- Joins the left and right gear cases of one robot axle, so that the wheels' bending moment passes from case to case and not into thin side plates.
- Datum: the middle between the cases; x across the robot, y up along the seats.
- Seats: flat and in one plane, which leans 15° from upright at one axle and 20° at the other, from x = ±147 outward to ±189, and for 31 above and below y = 0. Each has three M6 threads at x = ±155, y = −22, 0 and 22.
- Between the seats, motors and their brake levers come to within 0.5 mm of the seat plane. Nothing may stand out on that side.
- Load: one wheel may carry the whole robot, 690 N at 53 mm outboard of its mounting, which gives 37 N m in the upright plane.
- Splashes and grit from below.
- 100 a year.

The moment acts in the upright plane and the motors forbid ribs behind, so a flat plate on edge does the job: 330 x 60 x 4.

At a row of screw holes the section modulus is about 1,540 mm³. 37 N m gives 37,000/1,540 = 24 MPa. As the plate leans by up to 20°, 37 x sin 20° = 13 N m can also bend it flatwise: 13,000/107 = 121 MPa. Together they stay well below the 275 MPa or so at which 6061-T6 yields. The height also suits the screws: the outer two, 44 apart, take 37/0.044 = 840 N each.

The plate overlaps each case by 18, which leaves 10 from the screws' centres to its ends. Holes of 6.6 let it settle on two cases that are already fixed. Corners have a radius of 4.

It is laser-cut, its edges are broken on the mill, and it is anodised all over; there are no threads or fits to mask.

CAD program (build123d, mm):

```python
"""Tie plate. On edge between a left and a right gear case, it takes the wheels' moments off the side plates."""

from build123d import *

CASE_H = 42
TIE_T, TIE_W, TIE_PITCH, TIE_Z = 4, 60, 22, 8 - CASE_H  # the plate that joins the two gear cases of an axle
FRAME_X = 189
CLEAR = {3: 3.4, 4: 4.5, 5: 5.5, 6: 6.6, 8: 9}


def level(z):
    return Plane.XY.offset(z)


def outline(*points):
    """A face through corners (u, v) or (u, v, radius)."""
    if sum(a[0] * b[1] - a[1] * b[0] for a, b in zip(points, points[1:] + points[:1])) < 0:
        points = points[::-1]
    with BuildSketch(mode=Mode.PRIVATE) as face:
        Polygon(*[p[:2] for p in points], align=None)
        for u, v, radius in (p for p in points if len(p) == 3 and p[2]):
            fillet(face.vertices().sort_by_distance((u, v, 0))[0], radius)
    return face.sketch


def window(u0, u1, v0, v1, radius=0):
    return outline((u0, v0, radius), (u1, v0, radius), (u1, v1, radius), (u0, v1, radius))


def pad(plane, face, amount, mode=Mode.ADD):
    extrude(plane * face, amount=amount, dir=plane.z_dir, mode=mode)


def cut(plane, face, amount):
    pad(plane, face, amount, Mode.SUBTRACT)


def discs(points, d):
    with BuildSketch(mode=Mode.PRIVATE) as face:
        with Locations(*points):
            Circle(d / 2)
    return face.sketch


def holes(plane, points, d, depth):
    cut(plane, discs(points, d), -depth)


def block(x0, x1, y0, y1, z0, z1, radius=0, mode=Mode.ADD):
    pad(level(z0), window(x0, x1, y0, y1, radius), z1 - z0, mode)


def tie_screws(x=0):
    return [(x, k * TIE_PITCH) for k in (-1, 0, 1)]


x = FRAME_X + TIE_Z
with BuildPart() as plate:
    block(-x - 10, x + 10, -TIE_W / 2, TIE_W / 2, 0, TIE_T, 4)
    holes(level(TIE_T), tie_screws(x) + tie_screws(-x), CLEAR[6], TIE_T)

result = plate.part
```
